Signal lights wrap round the lower corners of a robot's painted steel body, and each left-hand one needs a green cover that lies flush with the 1.5 mm skin, 100 a year. From the edge where the side and end faces would meet if the corner were sharp, the 10 mm high slot runs back 142 mm along the side at its lower edge and 132 at its upper, round an outside radius of 80 mm, and 147 mm along the end at its lower edge and 157 at its upper, so both ends slant at 45°. A flexible, self-adhesive silicone LED strip 18 mm high lies against the skin's inner face behind the slot; the cover sees indoor use and cleaning cloths.

The cover has to pass light, hold a bend and need no mould. Green acrylic sheet does all three: it is laser cut flat, which leaves clean edges, then warmed and bent over a former.

At 1.5 mm it is as thick as the skin, so its face lies flush while its back rests on the LED strip, where the strip's own adhesive holds it; common glues don't hold on silicone. The strip is 4 mm higher than the slot on both sides and backs the whole cover.

I leave 0.4 mm all round, which makes it 9.2 mm high. That takes up the scatter of a hot bend and the paint on the slot's edges. The outside radius is the body's 80 mm, with short straight legs on both faces, about 250 mm along the curve in all. The ends keep the slot's 45° slant.

CAD program (CadQuery, mm):

```python
"""Left lens. The origin is the middle of the robot's body, at half the slot's height; the side and end faces would meet at x = 495, y = 335."""

import cadquery as cq

HALF_L, HALF_W, CORNER, SKIN = 495, 335, 80, 1.5
LIGHT_H = 10
LIGHT_X = 353
LIGHT_Y = 178
LIGHT_SLANT = 10


def light_window(less=0):
    """The room of one corner light, cut through the shell."""
    h, slant = LIGHT_H / 2 - less, LIGHT_SLANT * (1 - 2 * less / LIGHT_H)
    x, y = LIGHT_X + 2.5 * less, LIGHT_Y + 2.5 * less
    along_side = (
        cq.Workplane("XZ")
        .polyline([(x, -h), (HALF_L + 5, -h), (HALF_L + 5, h), (x + slant, h)])
        .close()
        .extrude(-(HALF_W + 5))
    )
    along_end = (
        cq.Workplane("YZ")
        .polyline([(y + slant, -h), (HALF_W + 5, -h), (HALF_W + 5, h), (y, h)])
        .close()
        .extrude(HALF_L + 5)
    )
    return along_side.intersect(along_end)


def make_left_lens():
    return (
        cq.Workplane("XY")
        .moveTo(LIGHT_X, HALF_W)
        .lineTo(HALF_L - CORNER, HALF_W)
        .tangentArcPoint((HALF_L, HALF_W - CORNER), relative=False)
        .lineTo(HALF_L, LIGHT_Y)
        .lineTo(HALF_L - SKIN, LIGHT_Y)
        .lineTo(HALF_L - SKIN, HALF_W - CORNER)
        .tangentArcPoint((HALF_L - CORNER, HALF_W - SKIN), relative=False)
        .lineTo(LIGHT_X, HALF_W - SKIN)
        .close()
        .extrude(LIGHT_H, both=True)
        .intersect(light_window(0.4))
    )


result = make_left_lens()
```
